Two cross members carry the mower's deck and engine between the lift lugs. Design the member.

Measure from the machine's centre line. The lugs are upright plates whose inner faces stand at ±467.5 mm; the member is welded between them and along the deck's flat top. The engine stand rests on it at ±134 mm, held there by M8 bolts that run through the member and the deck. Each bolt passes a welded-in steel sleeve, 14 mm outside, that takes its clamping force.

Each lug lifts 240 N, its pin plane at ±470.5 mm. Allow three times that for jolts, and assume that the whole load comes from the stand. Wet clippings lie on the deck. Yearly need: 1,000.

The worst bending is at the stand's bolts: 3 × 240 × (0.4705 − 0.134) = 242 N m. That is also where the sleeves' holes weaken the section.

A box tube of 40 × 25 × 2 mm laid flat has a section modulus of about 1,230 mm³ there, with both 14 mm holes taken out. The stress is about 197 MPa, below the 235 MPa yield of S235, and the deck welded underneath takes a share. Lying flat, it also gives the stand a broad seat and raises the engine by only 25 mm.

It is stock tube sawn to 935 mm, so both ends meet the lugs squarely. Two holes are drilled through both walls at ±134 mm. The sleeves stand in them, so tightening a bolt can't crush the 2 mm walls. Coating follows welding.

Lugs and sleeves shut the member, and without a vent the air heated by welding would blow through the last seam. So one 4 mm hole is drilled through a 25 mm high side wall, at mid-height and 30 mm from an end. The bending there is only 3 × 240 × (0.4705 − 0.4375) = 24 N m, and mid-height is where it stresses the wall least. A push-in plug closes the hole after coating, so that the wet stays out. The vented end goes to the machine's right, away from the hot tail pipe.

The model, in CadQuery:

```python
"""Deck tube."""

import cadquery as cq

SIDES = (-1, 1)  # left, right
LUG_T = 6
DECK_TUBE_WALL = 2
CROSS_W, CROSS_H = 40, 25
CRANK_Y = 479
CRANK_T = 8
BUSH_WALL = 1
END_PLAY = 0.5
LINK_OFF = CRANK_T / 2 + BUSH_WALL + END_PLAY + LUG_T / 2
DECK_TUBE_HALF = CRANK_Y - LINK_OFF - LUG_T / 2
CRUSH_D = 14
STAND_BOLT_Y = 134
VENT_D, VENT_IN = 4, 30  # its distance from the right-hand end


def box_tube(w, h, wall, start, end):
    """Box tube along x, w wide and h high."""
    plane = cq.Workplane("YZ", origin=(start, 0, 0))
    outer = plane.rect(w, h).extrude(end - start).edges("|X").fillet(2 * wall)
    inner = (
        cq.Workplane("YZ", origin=(start, 0, 0))
        .rect(w - 2 * wall, h - 2 * wall)
        .extrude(end - start)
        .edges("|X")
        .fillet(wall)
    )
    return outer.cut(inner)


tube = box_tube(CROSS_W, CROSS_H, DECK_TUBE_WALL, -DECK_TUBE_HALF, DECK_TUBE_HALF)

crush_holes = (
    cq.Workplane("XY")
    .pushPoints([(s * STAND_BOLT_Y, 0) for s in SIDES])
    .circle(CRUSH_D / 2)
    .extrude(CROSS_H, both=True)
)

# vent for welding, plugged after coating
vent = (
    cq.Workplane("XZ", origin=(DECK_TUBE_HALF - VENT_IN, -CROSS_W / 2, 0))
    .circle(VENT_D / 2)
    .extrude(DECK_TUBE_WALL + 0.5, both=True)
)

result = tube.cut(crush_holes).cut(vent)
```
